- Lies between a cardboard tape reel and the collar that keeps it on its spindle, so that the collar doesn't dent the cardboard.
- Spindle: 15 mm, level, standing 37 mm out of the reel's front face, which is the datum.
- Reel: 3.3 kg full, with side walls of 4 mm cardboard and a 15.3 mm hole. Its core is hollow, so nothing backs the wall within 71 mm of the axis.
- Slots in the wall begin 46 mm from the axis.
- Collar: 36 mm across, with a 34 mm face, and 14 mm long, pushed up by hand and locked with a thumb screw.
- The spindle carries the reel's weight; this part takes only the sideways push.
- It turns with the reel at up to 30 rpm, and comes off by hand at each reel change.
- Open bay in a factory room. Quantity: 60 a year.

The collar alone would press on a ring 34 mm across, in the middle of a cardboard wall that has nothing behind it. A disc of 86 mm spreads the same push over nearly eight times the area: 5,600 mm² against 720 mm².

It could hardly be larger to any use. The reel's slots begin at a radius of 46 mm, and the disc ends at 43 mm, on whole cardboard.

The hole is 15.2 mm, so the disc slides over the 15 mm spindle easily and still sits centred. It needs no closer fit, because the spindle carries the reel directly.

A flat ring is quickest laser-cut from sheet, here 3 mm thick. Disc and collar together use 17 of the 37 mm of spindle. The edges are tumbled, since an operator handles the disc at every reel change and a burr would cut into the cardboard. Stainless steel needs no coating, which would wear off at the hole.

The model, in build123d:

```python
"""Supply hub disc."""

import math
from functools import cache
from build123d import *

SPINDLE_D = 15


def outline(*corners):
    """A closed sketch through corners (u, v), rounded where a corner is (u, v, radius)."""
    marks = []
    for before, corner, after in zip(corners[-1:] + corners[:-1], corners, corners[1:] + corners[:1]):
        point = Vector(corner[:2])
        if len(corner) == 2:
            marks.append([point])
            continue
        back, on = (Vector(before[:2]) - point).normalized(), (Vector(after[:2]) - point).normalized()
        half, radius = math.radians(back.get_angle(on)) / 2, corner[2]
        reach, rise = radius / math.tan(half), radius / math.sin(half) - radius
        marks.append([point + back * reach, point + (back + on).normalized() * rise, point + on * reach])
    return lines_and_arcs(marks)


def lines_and_arcs(marks):
    """A closed sketch through corners [point] and arcs [start, middle, end], joined by straight lines."""
    with BuildSketch() as sketch:
        with BuildLine():
            for mark, following in zip(marks, marks[1:] + marks[:1]):
                if len(mark) == 3:
                    ThreePointArc(*mark)
                if (Vector(following[0]) - Vector(mark[-1])).length > 1e-6:
                    Line(mark[-1], following[0])
        make_face()
    return sketch.sketch


def turned(*steps, start=0, hole=0, edge=0):
    """Revolves steps (diameter, length) about z, upward from start, with a through hole and chamfered ends."""
    profile, z = [], start
    for diameter, length in steps:
        profile += [(diameter / 2, z), (diameter / 2, z + length)]
        z += length
    if edge:
        first, last = profile[0][0], profile[-1][0]
        profile = [(first - edge, start), (first, start + edge), *profile[1:-1], (last, z - edge), (last - edge, z)]
    spun((hole / 2, start), *profile, (hole / 2, z))


def spun(*corners, mode=Mode.ADD):
    revolve(Plane.XZ * outline(*corners), Axis.Z, mode=mode)


@cache
def make_supply_hub_disc():
    with BuildPart() as disc:
        turned((86, 3), hole=SPINDLE_D + 0.2)
    return disc.part


result = make_supply_hub_disc()
```
